Each motor of a spraying drone stands on a box that holds its speed controller. Design the box without its flat lid. Datum: the motor's axis at the lid's plane; x points outward along the arm.

- Lid and arm clamp below: 46 mm wide.
- Motor above: flat face at 17 mm, with a 24 mm bore that must be centred. Four M3 screws on 40 x 36 mm pass from the clamp into the motor.
- Two more M3 screws hold the lid, at x = -46, y = ±18.
- The shaft's screw, 9.5 mm across, turns 0.25 mm below the motor's face.
- Three 5.5 mm sleeved pins pass down, 23 mm from the axis at 160, 180 and 200 degrees.
- Controller: 110 x 27 x 14.5 mm, from x = -73.5. Its capacitor, 12.5 mm thick and 30 mm long, lies crosswise at x = -65.5, z = 19.5.
- The 94 mm rotor spins from z = 23 up.
- Thrust 150 N, torque 5.7 N·m; heat from up to 80 A.
- Rain and pesticide; 3,000 a year.

Heat and motor loads both pass through this box, so it is metal. A die gives its thin walls, posts and raised end in one shot of A380; the holes are then drilled and tapped in a jig.

- It is an open cup, 119 x 46 mm at the lid, with 2.5 mm walls and 2 degrees of draft.
- The roof is flat under the motor. Only the inner end rises, to z = 33, to take the capacitor. That hump begins 51 mm from the axis, outside the rotor's 47 mm radius.
- Posts run from roof to lid round all six screws, so tightening the motor squeezes posts and not the roof.
- A ring 23.8 mm across and 2 mm high centres the motor.
- Inside the ring, a dish 1 mm deep clears the turning screw by 0.75 mm and leaves 1.5 mm of roof.
- The pins pass through 6.5 mm holes, 0.5 mm clear all round.

CAD program (FreeCAD, mm):

```python
"""Controller housing. Here z = 0 is the axis of the arm's tube, so the lid's plane, the brief's datum, is z = 24."""

import math
import FreeCAD as App
import Part
from FreeCAD import Vector

PITCH = {3: 0.5, 4: 0.7, 5: 0.8, 6: 1}  # ISO metric coarse
CLEAR = {3: 3.4, 4: 4.5, 5: 5.5, 6: 6.6}
PLUS_Z = Vector(0, 0, 1)
MINUS_Z = Vector(0, 0, -1)


def sin(angle):
    return math.sin(math.radians(angle))


def cos(angle):
    return math.cos(math.radians(angle))


def tan(angle):
    return math.tan(math.radians(angle))


def polar(radius, angle):
    return radius * cos(angle), radius * sin(angle)


def corners(x, y):
    return [(x, y), (-x, y), (-x, -y), (x, -y)]


def bore(at, along, d, depth, kind="plain"):
    """A hole from its mouth. kind: "plain" or "blind" (tapped, and drilled two pitches deeper)."""
    hole = Part.makeCylinder(d / 2, depth, Vector(*at), along)
    if kind == "blind":
        hole = hole.fuse(Part.makeCylinder((d - PITCH[d]) / 2, depth + 2 * PITCH[d], Vector(*at), along))
    return hole


PLATE = 2
CLAMP_TOP = 22
ESC_WIDTH, ESC_FROM, ESC_TO, ESC_HUMP_TO, ESC_WALL, ESC_DRAFT = 46, -78, 41, -51, 2.5, 2
ESC_BOTTOM, ESC_TOP, ESC_HUMP_TOP = CLAMP_TOP + PLATE, 41, 57
MOTOR_SCREW_X, MOTOR_SCREW_Y = 20, 18
MOTOR_SCREWS = corners(MOTOR_SCREW_X, MOTOR_SCREW_Y)
LID_SCREWS = [(-46, s * MOTOR_SCREW_Y) for s in (1, -1)]
PHASE_R = 23
PHASE_ANGLES = (160, 180, 200)
PHASE_HOLE = 6.5
PHASE_HOLES = [polar(PHASE_R, a) for a in PHASE_ANGLES]
PILOT_D, PILOT_BORE, PILOT_HEIGHT = 23.8, 19.5, 2
ESC_BORES = [bore((x, y, ESC_TOP), MINUS_Z, CLEAR[3], ESC_TOP - ESC_BOTTOM) for x, y in MOTOR_SCREWS]
ESC_BORES += [bore((x, y, ESC_BOTTOM), PLUS_Z, 3, 8, "blind") for x, y in LID_SCREWS]
ESC_BORES += [bore((x, y, ESC_TOP), MINUS_Z, PHASE_HOLE, ESC_WALL + 1) for x, y in PHASE_HOLES]
SHAFT_DISH_D = 13
SHAFT_DISH = 1


def polygon_xz(points, y=0):
    """A face with (x, z) corners."""
    points = [Vector(x, y, z) for x, z in points]
    return Part.Face(Part.makePolygon(points + points[:1]))


def turned(outline):
    """Revolves (radius, z) corners about z."""
    return polygon_xz(outline).revolve(Vector(0, 0, 0), PLUS_Z, 360)


def rounded_rectangle(width, length, radius, z, at):
    """The edges in turn: each corner's arc, then the side after it, from the +x +y corner."""
    arcs = []
    for i, (x, y) in enumerate(corners(width / 2 - radius, length / 2 - radius)):
        centre = Vector(at[0] + x, at[1] + y, z)
        arcs.append(Part.makeCircle(radius, centre, PLUS_Z, 90 * i, 90 * i + 90))
    edges = []
    for arc, following in zip(arcs, arcs[1:] + arcs[:1]):
        edges += [arc, Part.makeLine(arc.Vertexes[-1].Point, following.Vertexes[0].Point)]
    return edges


def drafted(width, length, radius, z0, z1, draft, at=(0, 0), splines=()):
    """A block with round corners that narrows from z0 to z1. splines: the edges of the foot whose faces are spline surfaces."""
    lean = abs(z1 - z0) * tan(draft)
    foot = rounded_rectangle(width, length, radius, z0, at)
    foot = [e.toNurbs().Edges[0] if i in splines else e for i, e in enumerate(foot)]
    top = rounded_rectangle(width - 2 * lean, length - 2 * lean, radius - lean, z1, at)
    return Part.makeLoft([Part.Wire(foot), Part.Wire(top)], True, True)


def tapered(d, z0, z1, draft=1.0, at=(0, 0)):
    """A boss or core pin, d across at z0, that narrows toward z1."""
    height = abs(z1 - z0)
    return Part.makeCone(d / 2, d / 2 - height * tan(draft), height, Vector(*at, z0), Vector(0, 0, z1 - z0))


def esc_body(wall):
    # the -x end and its +y corner are spline surfaces, so the chamfer blends round that corner in one sweep
    body = drafted(ESC_TO - ESC_FROM - 2 * wall, ESC_WIDTH - 2 * wall, 6 - wall, ESC_BOTTOM, ESC_HUMP_TOP - wall, ESC_DRAFT, ((ESC_FROM + ESC_TO) / 2, 0), (2, 3))
    x, z = ESC_HUMP_TO - wall, ESC_TOP - wall
    step = polygon_xz([(x, z), (60, z), (60, 70), (x - 10, 70)], -ESC_WIDTH).extrude(Vector(0, 2 * ESC_WIDTH, 0))
    inner = [e for e in step.Edges if abs(e.CenterOfMass.x - x) < 0.01 and abs(e.CenterOfMass.z - z) < 0.01]
    body = body.cut(step.makeFillet(2 + wall, inner))
    top = max(body.Faces, key=lambda f: f.CenterOfMass.z)
    return body.makeChamfer(2 - wall / 2, top.Edges)


housing = esc_body(0).cut(esc_body(ESC_WALL))
bosses = [drafted(7, 7.4, 2.5, ESC_TOP - ESC_WALL + 1, ESC_BOTTOM, 1.5, (x, y)) for x, y in MOTOR_SCREWS + LID_SCREWS]
pilot = turned([(PILOT_BORE / 2, ESC_TOP), (PILOT_D / 2, ESC_TOP), (PILOT_D / 2 - 0.05, ESC_TOP + PILOT_HEIGHT - 0.4),
                (PILOT_D / 2 - 0.4, ESC_TOP + PILOT_HEIGHT), (PILOT_BORE / 2 + 0.1, ESC_TOP + PILOT_HEIGHT)])
housing = housing.multiFuse(bosses + [pilot]).removeSplitter()
housing = housing.cut(tapered(SHAFT_DISH_D, ESC_TOP, ESC_TOP - SHAFT_DISH, 60))
for hole in ESC_BORES:
    housing = housing.cut(hole)

result = housing.removeSplitter()
Part.show(result)
```
